Design the finger lever that works a small steel pawl inside the spring box of an arm support. The pawl takes the locking load; the lever only moves it.

Datum: the pawl's pivot, lever in the locked position, in mm.
- Pivot: a 4 mm shoulder, with 3.5 mm free between pawl and screw head.
- A 2 mm pin in the pawl stands at (−7, 0) and drives or follows the lever.
- To unlock, the lever turns 12° anticlockwise.
- The box's wall is an arc about (−6.5, −20.5), of radius 34.7 inside and 36.5 outside. The lever leaves through a slot in it, between x = −13 and −1. The slot is 5.1 mm high: from 1.3 mm on the pawl's side of the face where pawl and lever meet, to 3.8 mm on the lever's side.
- Dust must not find a straight way in through that slot, in either position.
- The finger pushes with about 6 N.
- The same piece has to serve left and right boxes, whose mechanisms are mirror images. 600 are needed a year.

A lever that rubs lightly on steel and is touched by fingers suits acetal. It is milled from 8 mm plate, from both sides, and is 3.4 mm thick everywhere but at its baffle, which leaves 0.1 mm of play under the screw head. Both its faces are alike, so it can be turned over for the other hand.

The finger is 5 mm wide, and its round end is centred 21 mm from the pivot, at 108°. That brings its tip about 6.5 mm outside the wall when locked and 5 mm when released. A push of 6 N there puts 6 × 21 / 7 = 18 N on the pin, which a 2.2 mm hole in the plastic bears easily.

The slot must be wide enough for the 12° swing, so the finger alone cannot fill it. An arc-shaped baffle, 2.4 mm wide, therefore grows from the finger just behind the wall, with a gap of 0.6 mm when locked. It spans 33° and stays behind the slot in both positions. If it were only as high as the lever is thick, 3.4 mm behind a slot of 5.1 mm, dust would have a straight way in past both its faces, 1.3 mm high on the pawl's side and 0.4 mm on the other. The baffle alone therefore stands 2 mm proud of both faces, 7.4 mm high in all, and overlaps the slot's edges by 0.7 and 1.6 mm. Inside corners have a radius of 1.1 mm for the cutter.

The model, in FreeCAD:

```python
"""Lock lever."""

import math
import FreeCAD as App
import Part
from FreeCAD import Vector

BOX_WALL = 1.8
DIAL_AT = (175, -9)
BOX = [(2, 0, 36.5), (122, -136.5, -100), (*DIAL_AT, 35), (105, -213.5, 250)]
PAWL_AT = (8.5, 20.5)
PAWL_HUB_R = 4.5
PAWL_PIVOT_D = 4
LEVER_T = 3.4
LEVER_ANGLE = 108
LEVER_L = 21
LEVER_W = 5
LEVER_PIN_AT = (-7, 0)
LEVER_PIN_D = 2
BAFFLE_SPAN, BAFFLE_W, BAFFLE_GAP = (73, 106), 2.4, 0.6  # the baffle: its end angles about the centre of the wall's arc, its width, and its gap to the wall
BAFFLE_RISE = 2  # it stands so far proud of both faces, to overlap the slot's edges


def sin(angle):
    return math.sin(math.radians(angle))


def cos(angle):
    return math.cos(math.radians(angle))


def polar(radius, angle, centre=(0, 0)):
    return Vector(centre[0] + radius * cos(angle), centre[1] + radius * sin(angle), 0)


def bearing_of(start, end):
    return math.degrees(math.atan2(end[1] - start[1], end[0] - start[0]))


def belt(circles):
    """The face inside a belt that runs anticlockwise round circles (x, y, r)."""
    pairs = list(zip(circles, circles[1:] + circles[:1]))
    ways = [bearing_of(a, b) - math.degrees(math.asin((b[2] - a[2]) / math.dist(a[:2], b[:2]))) for a, b in pairs]
    edges = []
    for k, (a, b) in enumerate(pairs):
        way, onward = ways[k], ways[(k + 1) % len(ways)]
        edges.append(Part.LineSegment(polar(a[2], way - 90, a), polar(b[2], way - 90, b)).toShape())
        sweep = (onward - way) % 360
        edges.append(Part.Arc(*(polar(b[2], way - 90 + sweep * t, b) for t in (0, 0.5, 1))).toShape())
    return Part.Face(Part.Wire(edges))


def prism(face, low, high):
    """Extrudes a face from one height to another."""
    return face.translated(Vector(0, 0, low)).extrude(Vector(0, 0, high - low))


def rounds(diameter, low, high, place=(0, 0)):
    """A cylinder along Z."""
    return Part.makeCylinder(diameter / 2, high - low, Vector(place[0], place[1], low))


def blended(solid, radius):
    """The solid with the inside corners along the lever's arm rounded."""
    corners = []
    for edge in solid.Edges:
        box = edge.BoundBox
        if len(edge.Vertexes) != 2 or box.ZLength < LEVER_T - 0.01 or box.XLength > 0.01 or box.YLength > 0.01:
            continue
        x, y = edge.Vertexes[0].X, edge.Vertexes[0].Y
        along = x * cos(LEVER_ANGLE) + y * sin(LEVER_ANGLE)
        across = y * cos(LEVER_ANGLE) - x * sin(LEVER_ANGLE)
        if 0 < along < LEVER_L - 1 and abs(abs(across) - LEVER_W / 2) < 0.01:
            corners.append(edge)
    return solid.makeFillet(radius, corners)


def arc_slot(centre, radius, start, end, width):
    """A slot with round ends along an arc."""
    mid = (start + end) / 2
    rim = lambda r, angles: Part.Arc(*(polar(r, a, centre) for a in angles)).toShape()
    tip = lambda a, turn: Part.Arc(*(polar(width / 2, a + turn + t, polar(radius, a, centre)) for t in (0, 90, 180))).toShape()
    return Part.Face(Part.Wire([rim(radius + width / 2, (start, mid, end)), tip(end, 0), rim(radius - width / 2, (end, mid, start)), tip(start, 180)]))


baffle = arc_slot((BOX[0][0] - PAWL_AT[0], -PAWL_AT[1]), BOX[0][2] - BOX_WALL - BAFFLE_GAP - BAFFLE_W / 2, *BAFFLE_SPAN, BAFFLE_W)
arm_end = polar(LEVER_L, LEVER_ANGLE)
limbs = [belt([(0, 0, PAWL_HUB_R), (*LEVER_PIN_AT, 2.8)]), belt([(0, 0, LEVER_W / 2), (arm_end.x, arm_end.y, LEVER_W / 2)]), baffle]

plates = [prism(limb, -LEVER_T / 2, LEVER_T / 2) for limb in limbs]
lever = blended(plates[0].multiFuse(plates[1:]).removeSplitter(), 1.1)
for way in (-1, 1):
    lever = lever.fuse(prism(baffle, way * LEVER_T / 2, way * (LEVER_T / 2 + BAFFLE_RISE)))
lever = lever.removeSplitter()
lever = lever.cut(rounds(PAWL_PIVOT_D + 0.2, -LEVER_T, LEVER_T))
lever = lever.cut(rounds(LEVER_PIN_D + 0.2, -LEVER_T, LEVER_T, LEVER_PIN_AT))

result = lever
Part.show(result)
```
